Halfway up a robot's body, the front and rear plastic shells meet beside a frame post. One block on each side, left and right, holds both shells there: 400 a year.

Datum: middle of the post's outer face; x outward, y along the robot, z up, in mm.

- Post: aluminium profile 20 wide, with an upright slot 5.2 wide between lips 1.8 thick. It takes M5 slot nuts.
- A pin stands out of the slot below, its top at z = -5, to set the height.
- Shells: inner faces 22.1 out at y = 0. They fall back by 3 degrees toward front and rear, and lean inward by 1.6 degrees going up.
- Each shell has an M4 screw at y = ±14, z = 0, square to its face, through a 3 mm wall.
- A person's push of 118 N in any direction may land on one shell's screw.
- The shells come off in service, many times.

Each shell needs its own seat and thread, and the post offers one slot between them. That makes a fork: a 5 mm web on the post, and two prongs 14 mm wide that reach 21 to 22 mm out to the shells.

It is laser-cut from 10 mm aluminium plate and tumbled. The cut follows the 3 degree fall of the shells at no extra cost. The 1.6 degree lean is not cut. The prongs are as long as their upper edge allows, and the M4 threads are drilled square to the shell, 8 mm deep in metal that stands repeated use.

A tongue 4.8 mm wide enters the slot and stops the block from turning. An M5 screw between the prongs clamps it, while it rests on the pin. Front and rear are alike, so one piece serves both sides.

A push of 118 N up or down on a prong 16.6 mm long gives 118 × 16.6 / (14 × 10² / 6) = 8 MPa at the prong's root. The web is weaker: 118 N on one prong bends it at the M5 screw's 5.5 mm hole, and most when the push slants outward and toward the other prong. The shell's seat lies 14 mm beside the middle of the web and 21.4 - 2.5 = 18.9 mm out from it, a lever of √(14² + 18.9²) = 23.5 mm. That gives 118 × 23.5 / ((10 - 5.5) × 5² / 6) = 148 MPa, and 4 MPa of compression on top. The plate is 5052-H32, which yields at about 160 MPa, so the web only just holds, with a factor of 1.05.

The model, in CadQuery:

```python
"""Middle shell block."""

import math
import cadquery as cq

WALL = 3  # thermoformed ABS
DRAFT = 3
BODY_Z = 220
BODY_W = 356
BODY_TAPER = 1.6
TAP_RUNOUT = 2
CELL = 20
SLOT_W = 5.2
FRAME_X = 132
SHELL_BLOCK_ZS, SHELL_BLOCK_T, SHELL_BLOCK_FOOT, SHELL_SCREW_Y, SHELL_TAP = (280, 610, 930), 10, 5, 14, 8
ISO_SCREWS = {3: (0.5, 5.5, 5.7, 1.65, 2.5, 2), 4: (0.7, 7, 7.6, 2.2, 3, 2.5), 5: (0.8, 8.5, 9.5, 2.75, 4, 3), 6: (1, 10, 10.5, 3.3, 5, 4), 8: (1.25, 13, 14, 4.4, 6, 5)}  # pitch, cap head, button head and its height, keys
CLEAR = {3: 3.4, 4: 4.5, 5: 5.5, 6: 6.6}
SIDES = (-1, 1)


def tan(degrees):
    return math.tan(math.radians(degrees))


def body_normal(half):
    return cq.Vector(1, half * tan(DRAFT), tan(BODY_TAPER))


def body_x(y, z):
    """The body's outer face, seen from the block's own origin."""
    return BODY_W / 2 - FRAME_X - CELL / 2 - abs(y) * tan(DRAFT) - (z - BODY_Z) * tan(BODY_TAPER)


def blind(size, depth):
    """Tapped holes, with the tap drill's run-out and point beyond the thread."""
    pitch = ISO_SCREWS[size][0]
    core, end = (size - pitch) / 2, depth + TAP_RUNOUT * pitch
    return (
        cq.Workplane("XZ")
        .polyline([(0, 0), (0, -end - core / tan(59)), (core, -end), (core, -depth), (size / 2, -depth), (size / 2, 0)])
        .close()
        .revolve(360, (0, 0), (0, 1))
        .val()
    )


def shell_block_holes(z):
    places = []
    for half in SIDES:
        y, normal = half * SHELL_SCREW_Y, body_normal(half)
        point = cq.Vector(body_x(y, z), y, 0) - normal.normalized() * WALL
        places.append(cq.Plane(origin=point, normal=normal).location)
    return places


def shell_block_outline(z):
    """A fork on a post's outer face, keyed in its slot; each shell bears on one prong."""
    def reach(y):
        return body_x(y, z + SHELL_BLOCK_T / 2) - WALL * body_normal(1).Length

    near, far, key = SHELL_SCREW_Y - 7, SHELL_SCREW_Y + 7, SLOT_W / 2 - 0.2
    half = [(-0.8, key), (0, key), (0, far), (reach(far), far), (reach(near), near), (SHELL_BLOCK_FOOT, near)]
    return [(x, -y) for x, y in half] + half[::-1]


z = SHELL_BLOCK_ZS[1]

block = (
    cq.Workplane("XY")
    .polyline(shell_block_outline(z))
    .close()
    .extrude(SHELL_BLOCK_T / 2, both=True)
    .edges("|Z")
    .filter(lambda e: abs(e.Center().y) > CELL / 4)
    .fillet(1.5)
)
block = block.cut(cq.Workplane("YZ", origin=(SHELL_BLOCK_FOOT, 0, 0)).circle(CLEAR[5] / 2).extrude(-CELL))

cutter = blind(4, SHELL_TAP)
for place in shell_block_holes(z):
    block = block.cut(cq.Workplane(obj=cutter.moved(place)))

result = block
```
